- Keeps chips out of the wedge pocket in the middle of a three-jaw gripper's face. The pocket is 21.4 mm across and runs on into the jaw slots.
- Heights are from the jaw face, positive into the body. The plate may be let in 0.5 mm.
- The jaws lie at 90°, 210° and 330°. Their inner ends pass at height 1.0 and, when open, start at radius 13.2. Their thicker pads come in to radius 14.9 when closed.
- The wedge in the pocket comes down to height 1.0 when the jaws are open.
- Finger feet sweep the space from height -1.5 outward.
- Between the jaws are bosses 16 mm wide, ending at radius 31.4. Each has an 8 mm accessory seat at radius 23 that must stay open.
- No working load; oil mist and chips, 5 to 80 °C.
- 500 a year.

This is a thin shield between moving parts: 1 mm stainless 304, laser cut, then drilled and countersunk.

Let in by 0.5 mm, it lies from height -0.5 to 0.5. That leaves 0.5 mm under the jaws' inner ends and the wedge, and 1 mm to the finger feet. Its edge runs straight across each jaw at 14.4 mm from the centre. Closed pads stop 0.5 mm short of it, and open jaws still overlap it by 1.2 mm beside their drive slots. Those slots pass the edge as the jaws open, so some chips can still get in.

Three round-ended lobes, 14.2 mm wide, lie on the bosses and end at radius 30.1. An 8 mm hole in each leaves the accessory seat open.

Three countersunk M2.5 screws at radius 15.1 hold it. Their heads are 1.55 mm deep, more than the sheet, so the holes are 4.3 mm wide and let the cones go on into countersinks in the body.

CAD program (build123d, mm):

```python
"""Centre plate. Its outer face is at z = 0, which is height -0.5 from the jaw face; z runs into the body."""

from math import cos, radians, sin
from build123d import *

FLAT_ANGLES = (30, 150, 270)
STAR_R = 23
STAR_D = 8
PLATE_T = 1
PLATE_R, LOBE_W, PLATE_CORNER = 14.4, 14.2, 0.5
PLATE_SCREW_R = 15.1
PLATE_SCREW_HEAD = 5.6
PLATE_HOLE_D = 4.3


def polar(radius, angle, across=0):
    """The point at that radius and angle, moved across to the left."""
    c, s = cos(radians(angle)), sin(radians(angle))
    return radius * c - across * s, radius * s + across * c


def ring_of(radius, angles):
    return [polar(radius, angle) for angle in angles]


def both_sides(half):
    """Corners (x, y) or (x, y, radius) with y < 0, followed by their mirror images."""
    return [*half, *[(x, -y, *radius) for x, y, *radius in reversed(half)]]


def outline(corners):
    """A sketch through corners (x, y), rounded where they have a radius."""
    with BuildSketch() as sketch:
        Polygon(*[corner[:2] for corner in corners], align=None)
        for x, y, *radius in corners:
            if any(radius):
                fillet(sketch.vertices().sort_by_distance((x, y, 0))[0], radius[0])
    return sketch.sketch


def from_below(points, z):
    return [Location((x, y, z), (180, 0, 0)) for x, y in points]


def plate_outline(room=0):
    """The centre plate: straight across each jaw, with a round lobe on each boss."""
    half = LOBE_W / 2 + room
    root = (PLATE_R + room - half * sin(radians(60))) / cos(radians(60))
    lobe = both_sides([(root, -half, 0 if room else PLATE_CORNER), (STAR_R, -half)])
    with BuildSketch() as sketch:
        add(outline([(*polar(x, angle, y), *radius) for angle in FLAT_ANGLES for x, y, *radius in lobe]))
        with Locations(ring_of(STAR_R, FLAT_ANGLES)):
            Circle(half)
    return sketch.sketch


with BuildPart() as plate:
    extrude(plate_outline(), amount=PLATE_T)
    with Locations(ring_of(STAR_R, FLAT_ANGLES)):
        Hole(STAR_D / 2)
    with Locations(from_below(ring_of(PLATE_SCREW_R, FLAT_ANGLES), 0)):
        CounterSinkHole(PLATE_HOLE_D / 2, PLATE_SCREW_HEAD / 2, counter_sink_angle=90)

result = plate.part
```
